Power cables in a 1000 A cabinet are tied to two flat cross rails, and at each rail end one of these parts makes the connection to the frame. Take as datum the corner where the plane of the rail's back meets the frame's face: the rail's M6 screw, driven from the front with no access behind, lies 16 mm off the frame, and the frame's 4.3 mm holes lie 20 mm behind the plane, at the rear posts two of them, 12.5 mm to either side of the screw's line, but at the floor frame only one, 12.5 mm to the left at one end and to the right at the other. The part bears the cables' weight and the jolt of a 25 kA fault, whose forces between neighbouring cables act mainly along the rail; 2000 are needed a year, for use indoors.

Two mountings with different hole patterns should share one part, so that 2000 alike are made instead of two or three kinds. A plain angle does it, laser-cut from 2 mm galvanised sheet and folded once. It needs no coating indoors.

The leg on the frame is 30 mm long and has two 6 mm holes, 25 mm apart and even about the middle. At the rear posts both are used. At the floor frame one finds a hole, and since the pattern is symmetrical, the same angle serves left and right; whether one screw holds there in a 25 kA fault is to be tested. Tapping screws of 5.5 mm pass through and bite in the frame.

The other leg, 28 mm long, lies behind the cable rail. Nobody can hold a nut there, so its 8.7 mm hole takes a self-clinching M6 nut, pressed in beforehand. 

The width of 40 mm leaves 4.5 mm of metal outside each screw hole.

The part in build123d (millimetres):

```python
"""Rail angle."""

from build123d import *

PLATE = 2
GRID = 25
CLEAR = 6
CLINCH = {4: (5.4, 7.9, 2), 6: (8.7, 11, 4)}  # self-clinching nuts: hole, body, height
POST_D = 55
POST_SCREW_Y = 35
ANGLE_RISE, ANGLE_REACH = 16, POST_D - POST_SCREW_Y
CUT = Mode.SUBTRACT
PLANES = {"x": Plane.YZ, "y": Plane.XZ, "z": Plane.XY}  # sketch axes: (y, z), (x, z), (x, y)
CENTRE = [(0, 0)]


def both(size):
    return (-size, size)


def row(count, pitch=GRID):
    """Evenly spaced places about zero."""
    return [(k - (count - 1) / 2) * pitch for k in range(count)]


def discs(d, at=CENTRE, bore=0):
    with BuildSketch() as sketch:
        with Locations(*at):
            Circle(d / 2)
            if bore:
                Circle(bore / 2, mode=CUT)
    return sketch.sketch


def outline(points):
    """A polygon; a third number rounds that corner."""
    if sum(a[0] * b[1] - a[1] * b[0] for a, b in zip(points, points[1:] + points[:1])) < 0:
        points = points[::-1]
    with BuildSketch() as sketch:
        with BuildLine():
            Polyline(*[p[:2] for p in points], close=True)
        make_face()
        for u, v, r in (p for p in points if len(p) == 3):
            fillet(sketch.vertices().sort_by_distance((u, v, 0))[0], r)
    return sketch.sketch


def folded(path, t, r=None):
    """The section of bent sheet: path is one face, the metal lies to its left, r is the inside radius."""
    points = [Vector(p) for p in path]
    ways = [(b - a).normalized() for a, b in zip(points, points[1:])]
    near, far, r = [], [], r or t
    for point, before, after in zip(points, ways[:1] + ways, ways + ways[-1:]):
        other = point + Vector(0, 0, 1).cross(before + after) * (t / (1 + before.dot(after)))
        turn = before.cross(after).Z
        radii = [(), ()] if abs(turn) < 1e-6 else [(r + t,), (r,)] if turn > 0 else [(r,), (r + t,)]
        near.append((point.X, point.Y, *radii[0]))
        far.append((other.X, other.Y, *radii[1]))
    return outline(near + far[::-1])


def pad(axis, span, sketch, draft=0, mode=Mode.ADD):
    """Extrudes a sketch along an axis over span into the open part; with draft it narrows toward the span's end (widens, if negative)."""
    plane = PLANES[axis]
    start, end = (-s if axis == "y" else s for s in span)
    if draft:
        prisms = [Solid.extrude(face, (0, 0, abs(end - start))) for face in sketch.faces()]
        solids = [prism.draft(prism.faces().sort_by(Axis.Z)[1:-1], Plane.XY, draft) for prism in prisms]
        add([plane.offset(start).location * (s if end > start else s.mirror(Plane.XY)) for s in solids], mode=mode)
    else:
        extrude(plane.offset(min(start, end)).location * sketch, abs(end - start), dir=plane.z_dir, clean=mode != CUT, mode=mode)


def cut(axis, span, sketch, draft=0):
    pad(axis, span, sketch, draft, CUT)


with BuildPart() as part:
    pad("z", both(20), folded([(0, 30), (0, 0), (28, 0)], PLATE))
    cut("x", (0, PLATE), discs(CLEAR, [(ANGLE_REACH, z) for z in row(2)]))
    cut("y", (0, PLATE), discs(CLINCH[6][0], [(ANGLE_RISE, 0)]))

result = part.part
```
